The control on our centrifuge is a ring that turns round a display that doesn't. This part holds the display still in the middle. Measure z forward from the floor of the knob's cup, with the knob's axis as origin and y up.

The ring's bore is 14.3 mm in radius out to its front edge at z = 18, and its web comes forward to z = 12.3; the carrier also keeps the ring from coming off. The only way back is through the encoder's turning shaft, bore 12 mm, to a fixed circuit board whose face is at z = 2.5. That board has two 2.4 mm holes at (±3, 0), open from behind, and a 5 × 2.2 mm slot at (0, 4.2) for the display's flat lead.

The display measures 17 × 15 × 2.3 mm. A window 25.6 mm across and 1 mm thick covers it, flush with the ring. Fingers press with up to 10 N, even at the edge. We need 10,000 a year.

Everything fixed has to pass through a 12 mm bore that turns, so the carrier is a round tray on two stems. It is moulded in ABS.

The stems stand at (±3, 0) and are at most 4.8 mm thick. That leaves 0.6 mm to the turning shaft and room above them for the lead. They rest on the board and take 2.2 mm tapping screws from behind. A 10 N press at the rim bends them with about 130 N mm; two stems of 8.7 mm³ section modulus see 7.5 MPa.

The tray's radius is 13.8 mm, 0.5 mm inside the ring. Its underside is 0.5 mm in front of the ring's web, so the ring turns freely but can't come off.

A pocket 0.8 mm deep sets the display square, with 0.1 mm all round. The window lies in a recess on a ledge at z = 17, which leaves 0.2 mm over the display, so a press on the window's edge goes into the tray.

The model, in build123d:

```python
"""Display carrier."""

import math
from build123d import *

DRAFT = 0.6
KNOB_L = 18
WINDOW_R = 12.8
WINDOW_T = 1
STANDOFF = 1.5
PANEL_BOARD_T = 1
STEMS = [(-3, 0), (3, 0)]
LEAD_AT, LEAD_SLOT = (0, 4.2), (5, 2.2)  # passes the display's flat lead, 3 wide with a bare end
TRAY_R = 13.8
TRAY_Z = 14.5
TRAY_T = 1.7
DISPLAY = (17, 15, 2.3)
UP = (Align.CENTER, Align.CENTER, Align.MIN)
ENCODER_Z = STANDOFF + PANEL_BOARD_T


def tan(degrees):
    return math.tan(math.radians(degrees))


def turned(*points):
    """A solid of revolution about z through the points (r, z); (r, z, radius) rounds that corner."""
    with BuildPart() as body:
        with BuildSketch(Plane.XZ) as profile:
            Polygon(*[p[:2] for p in points], align=None)
            for r, z, radius in [p for p in points if len(p) == 3]:
                fillet(profile.vertices().sort_by_distance((r, z, 0))[0], radius)
        revolve()
    return body.part


def block(x0, x1, y0, y1, z0, z1, draft=0):
    """A box that narrows by its draft from z0 toward z1."""
    with BuildPart() as body:
        with BuildSketch(Plane.XY.offset(z0)), Locations(((x0 + x1) / 2, (y0 + y1) / 2)):
            Rectangle(x1 - x0, y1 - y0)
        extrude(amount=z1 - z0, taper=draft)
    return body.part


def pilot(d, depth):
    """A cored blind hole, from its mouth upward."""
    return turned((0, 0), (d / 2 + 0.05, 0), (d / 2 + 0.05 - depth * tan(DRAFT), depth), (0, depth))


ledge, floor, x, y = KNOB_L - WINDOW_T, TRAY_Z + 0.8, DISPLAY[0] / 2 + 0.1, DISPLAY[1] / 2 + 0.1
with BuildPart() as carrier:
    add(turned((0, TRAY_Z - TRAY_T), (TRAY_R, TRAY_Z - TRAY_T), (TRAY_R - 0.05, KNOB_L), (WINDOW_R + 0.1, KNOB_L), (WINDOW_R + 0.1, ledge),
               (WINDOW_R - 1, ledge), (WINDOW_R - 1.05, floor), (0, floor)))
    add(block(-x, x, -y, y, TRAY_Z, floor, -DRAFT), mode=Mode.SUBTRACT)  # sets the display square
    with Locations(*[(*p, ENCODER_Z) for p in STEMS]):
        Cone(2.25, 2.4, TRAY_Z - 1 - ENCODER_Z, align=UP)
        add(pilot(1.8, TRAY_Z - TRAY_T - ENCODER_Z), mode=Mode.SUBTRACT)
    with BuildSketch(Plane.XY.offset(TRAY_Z)), Locations(LEAD_AT):
        SlotOverall(*LEAD_SLOT)
    extrude(amount=-TRAY_T, mode=Mode.SUBTRACT)

result = carrier.part
```
